To hold a cutting pallet in place, an air cylinder pushes a pin, 15.94 mm thick and 92 mm long, with spanner flats 13 mm across on its last 8 mm, out through a 12 mm bed wall; this part guides the pin and carries the cylinder. From the wall's pallet side, the pallet's face is 40 mm out, the pin's tip goes from 14 to 54 mm out, and a stalled drive can load it sideways with 4200 N at 42 mm, while a chain passes 11.6 mm off the wall. The cylinder is 47 mm square and 84 mm long, with screw holes on a 32.5 mm square and a rod shoulder 7 mm proud when drawn in, and it must fit within 173 mm behind the same face, where an outer wall has a hand hole for its screws; two locks a machine make 240 a year.

Guide and cylinder mount have to share one axis, so both are cut in one piece of S235 bar, 50 mm square, which passes through the wall and is welded there. The section gives the 47 mm cylinder a full seat.

Its length is 85 mm: 7 mm for the rod's shoulder, 40 mm of stroke, and 38 mm of pin still in the bore when the lock is out, 30 mm of it full round. With the cylinder behind it this comes to 169 of the 173 mm. The heads of the cylinder's screws stand 5 mm further out, in the hand hole. The front end is flush with the wall, since the chain passes close by.

At 4200 N the pin tilts in its bore. If its flats face the load, only the 30 mm of full round bear, and the pressure at the mouth peaks near 4200 / (30 x 16) x (1 + 6 x 57 / 30) = 109 MPa. Mild steel bears that without a bush.

The 16 mm bore is reamed after welding, which would otherwise warp it and jam a pin with 0.06 mm of play. Two M5 threads, 22 mm deep and diagonally opposite, are cut then too.

CAD program (CadQuery, mm):

```python
"""Lock block. The cylinder seats at z = 0; the end at z = 85 is flush with the wall's pallet side."""

import cadquery as cq

WALL_Y = (915, 1100)
LOCK_Y = (901, 1000)
LOCK_D = 16
LOCK_BLOCK = 50
CYLINDER_TG = 32.5
SIDES = (-1, 1)  # of the axis, for the two diagonal screws

guide = (
    cq.Workplane("XY")
    .rect(LOCK_BLOCK, LOCK_BLOCK)
    .circle(LOCK_D / 2)
    .extrude(LOCK_Y[1] - WALL_Y[0])
)

cylinder_screws = (
    cq.Workplane("XY")
    .pushPoints([(s * CYLINDER_TG / 2, s * CYLINDER_TG / 2) for s in SIDES])
    .circle(5 / 2)
    .extrude(22)
)

result = guide.cut(cylinder_screws)
```
